- Closes the sides of a drone's electronics bay against pesticide mist and hosing, 0 to 40 °C. 200 a year.
- Datum: x from the centreline, y aft from the drone's centre, z up from the lower deck.
- Aluminium decks 52 mm apart; foam above, pressed to 1.4 mm.
- Room: x ±100, but ±94 at the deck, where screw heads stand; y 43 to 268.
- Inside: a shelf 153 wide, to y = 256. It lifts out through a hatch, 156 wide, y 62 to 257.
- Lid screws M3: x ±83 at y 85, 147, 218; x 0, ±55 at y 57, 262.
- Each side: 6 mm rubber seals, 90.5 × 17.5 centred at y 107, z 14.4, and 58.5 × 12.5 at y 184.5, z 41. Plugs 10.4 high pass the larger.
- Seal plates, 3 mm thick: 2.9 × 9.5 mm tapping screws at y/z 58/14.4, 96/27.5, 130/27.5, 156/14.4, 151.5/41, 196/30.5.
- Front: M32 vent at x = 30, mid-height.

Pockets in both sides, inward flanges and bosses would need a mould with several slides, too much for 200 a year. So it is printed in nylon.

The wall is 2 mm thick, 176 × 218 mm outside and 50.6 mm high, which leaves 1.4 mm for the foam. Nylon outgrows the aluminium deck by about 0.7 mm over 218 mm and 40 °C. A stiff bond would fight that. The lower flange therefore stands 1.5 mm off the deck, over a bead of elastic sealant.

The top flange follows the hatch and has twelve 8 mm bosses for threaded inserts. On each side a pad 8.5 mm thick holds the seals in pockets 5.4 mm deep, so the rubber stands 0.6 mm proud for its plate to squeeze. Between the pads 159 mm stay free for the 153 mm shelf.

The model, in build123d:

```python
"""Bay wall. It stands on z = 0, where it lies in the frame."""

from build123d import *

ARM_Z = 455
DECK_T = 2
DECK_GAP = 52
FLOOR_Z = ARM_Z - DECK_GAP / 2
BELLY_Z = FLOOR_Z - DECK_T
BAY_SIZE, BAY_Y, BAY_R, BAY_WALL, BAY_FLANGE = (176, 218), 154, 8, 2, 5  # a closed box: this wall, bonded to the lower deck, a gasket on each side of the upper deck, and a lid
BAY_BOND = 1.5  # the flange stands so far off the deck, on a bead of sealant that lets the nylon wall grow and shrink
HATCH_W, HATCH_Y, HATCH_R, LID_LAP = 156, (62, 257), 6, 10  # shelf and board lift out through it
FOAM_T = 2
FOAM_SQUEEZE = 0.6
LID_BOSS = (8, 7.5)
LID_INSERT = (4, 4)
BAY_FRONT, BAY_H = BAY_Y - BAY_SIZE[1] / 2, DECK_GAP - FOAM_T + FOAM_SQUEEZE
LID_SCREWS = [(side * (HATCH_W + LID_LAP) / 2, y) for side in (1, -1) for y in (85, 147, 218)] + [(x, y) for x in (-55, 0, 55) for y in (HATCH_Y[0] - LID_LAP / 2, HATCH_Y[1] + LID_LAP / 2)]
BAY_VENT_X = 30
BAY_VENT_THREAD = (32, 1.5, 8)
SIGNAL_Z = 470
PDB_SIZE = (108, 192, 3.2)
PLUG_SIZES = {"Arm": (27, 15, 12, 21, 10.4), "Pump": (17, 9, 7, 10.4, 5.4)}  # length of the socket, of the plug's grip and of its nose; width, height
STANDOFF_L = 8
BOARD_Z = BELLY_Z + STANDOFF_L
POWER_Z = BOARD_Z + PDB_SIZE[2] + PLUG_SIZES["Arm"][4] / 2
GLANDS = {"Power seal": (64.5, 149.5, POWER_Z, 12), "Signal seal": (158, 211, SIGNAL_Z, 7)}  # the window: from y, to y, z, height
GLAND_R = 2
GLAND_RIM = 2.5
GLAND_DEPTH = 5.4
GLAND_PAD = 8.5
ENTRY_FIELDS = ((54, 160, 431, 461), (147, 217, 455, 477))
ENTRY_SCREWS = [(58, POWER_Z), (96, 456.5), (130, 456.5), (156, POWER_Z), (151.5, SIGNAL_Z), (196, 459.5)]
ENTRY_PILOT = (2.4, 7.5)
DOWN = (Align.CENTER, Align.CENTER, Align.MAX)
X = Vector(1, 0, 0)
Y = Vector(0, 1, 0)
CUT, FLIP = Mode.SUBTRACT, Rot(180, 0, 0)


def facing(at, normal):
    """A place whose z axis is the normal."""
    return Plane(at, z_dir=normal).location


def level(spots, z, flip=False):
    return [Pos(x, y, z) * (FLIP if flip else Location()) for x, y in spots]


def drilled(spots, d, depth):
    with Locations(*spots):
        Cylinder(d / 2, depth, align=DOWN, mode=CUT)


def hatch():
    with BuildSketch() as opening:
        with Locations((0, sum(HATCH_Y) / 2)):
            RectangleRounded(HATCH_W, HATCH_Y[1] - HATCH_Y[0], HATCH_R)
    return opening.sketch


def lid_outline():
    rear = HATCH_Y[1] + LID_LAP
    with BuildSketch() as outline:
        with Locations((0, (BAY_FRONT + rear) / 2)):
            RectangleRounded(BAY_SIZE[0], rear - BAY_FRONT, BAY_R)
    return outline.sketch


def entry_outline():
    """x runs aft and y up from the lower deck, as in all sketches of the glands."""
    with BuildSketch() as outline:
        for front, rear, low, high in ENTRY_FIELDS:
            with Locations(((front + rear) / 2, (low + high) / 2 - FLOOR_Z)):
                Rectangle(rear - front, high - low)
        fillet(outline.vertices(), 3)
    return outline.sketch


def gland_windows(rim=0.0):
    with BuildSketch() as windows:
        for front, rear, z, high in GLANDS.values():
            with Locations(((front + rear) / 2, z - FLOOR_Z)):
                RectangleRounded(rear - front + 2 * rim, high + 2 * rim, GLAND_R + rim)
    return windows.sketch


with BuildPart() as wall:
    for inset, low, high, mode in ((0, 0, BAY_H, Mode.ADD), (BAY_FLANGE, 0, BAY_H, CUT), (BAY_WALL, 0, BAY_BOND, CUT), (BAY_WALL, BAY_BOND + BAY_WALL, BAY_H, CUT)):
        with BuildSketch(Plane.XY.offset(low)):
            with Locations((0, BAY_Y)):
                RectangleRounded(BAY_SIZE[0] - 2 * inset, BAY_SIZE[1] - 2 * inset, BAY_R - inset)
        extrude(amount=high - low, mode=mode)
    extrude(Pos(0, 0, BAY_H) * (lid_outline() - hatch()), -BAY_WALL)
    with Locations(*level(LID_SCREWS, BAY_H)):
        Cylinder(LID_BOSS[0] / 2, LID_BOSS[1], align=DOWN)
    for side in (1, -1):
        face = Plane.YZ.offset(side * BAY_SIZE[0] / 2)
        for sketch, depth, mode in ((entry_outline(), GLAND_PAD, Mode.ADD), (gland_windows(GLAND_RIM), GLAND_DEPTH, CUT), (gland_windows(), GLAND_PAD, CUT)):
            extrude(face * sketch, depth, dir=X * -side, mode=mode)
        drilled([facing((face.origin.X, y, z - FLOOR_Z), X * side) for y, z in ENTRY_SCREWS], *ENTRY_PILOT)
    drilled(level(LID_SCREWS, BAY_H), LID_INSERT[0], LID_INSERT[1] + 1.5)
    drilled([facing((BAY_VENT_X, BAY_FRONT, BAY_H / 2), -Y)], BAY_VENT_THREAD[0] + 0.4, BAY_WALL)

result = wall.part
```
